At the mouth of a telescopic boom, a rubber scraper has to be held against the sliding inner tube. Design the steel seat for it on the end of the outer tube.

Datum: the boom's axis at the outer tube's sawn end. The outer tube measures 208 × 188 mm outside, with 14 mm walls and outer corners of 28 mm radius. The inner tube is 160 × 140 mm. Wear pads with their shims, 9.8 mm thick together, lie between the tubes and must come out through the mouth. The scraper and its clamp are held by four M8 screws on a pattern 212 mm wide and 192 mm high, with at least 12 mm of thread. Loads are only scraping and knocks. It works in wet rock dust; 60 a year.

The pads set the opening. Between the tubes there are 10 mm, and the pads with shims take 9.8, so the frame may not narrow the mouth at all. Its window is 180 × 160 mm with 14 mm corners, exactly the bore of the outer tube.

Outside it measures 238 × 218 mm, 15 mm more than the tube on every side, which leaves a ledge for the weld behind. The screws sit in the corners. There the tube's 28 mm radius draws back, and the holes pass more than 10 mm outside it, clear of the tube's wall.

I take 12.7 mm plate, so the M8 threads are tapped straight through it with no nuts to lose. S355 matches the tube it is welded to. The blank is laser cut, then drilled and tapped.

The model, in CadQuery:

```python
"""Mouth frame. The origin is on the boom's axis at the frame's front face; x runs to the rear, and the tube's sawn end lies at x = 12.7."""

import cadquery as cq

T13 = 12.7
OUTER_BOOM = (208, 188, 14)

MOUTH = (2 * 119, 2 * 109)
SCRAPER_SCREWS = (212, 192)

window = (
    cq.Workplane("YZ")
    .rect(OUTER_BOOM[0] - 2 * OUTER_BOOM[2], OUTER_BOOM[1] - 2 * OUTER_BOOM[2])
    .extrude(T13)
    .edges("|X")
    .fillet(OUTER_BOOM[2])
)

result = (
    cq.Workplane("YZ")
    .rect(*MOUTH)
    .extrude(T13)
    .edges("|X")
    .fillet(10)
    .faces(">X")
    .workplane(origin=(0, 0, 0))
    .rect(*SCRAPER_SCREWS, forConstruction=True)
    .vertices()
    .hole(8)
    .cut(window)
)
```
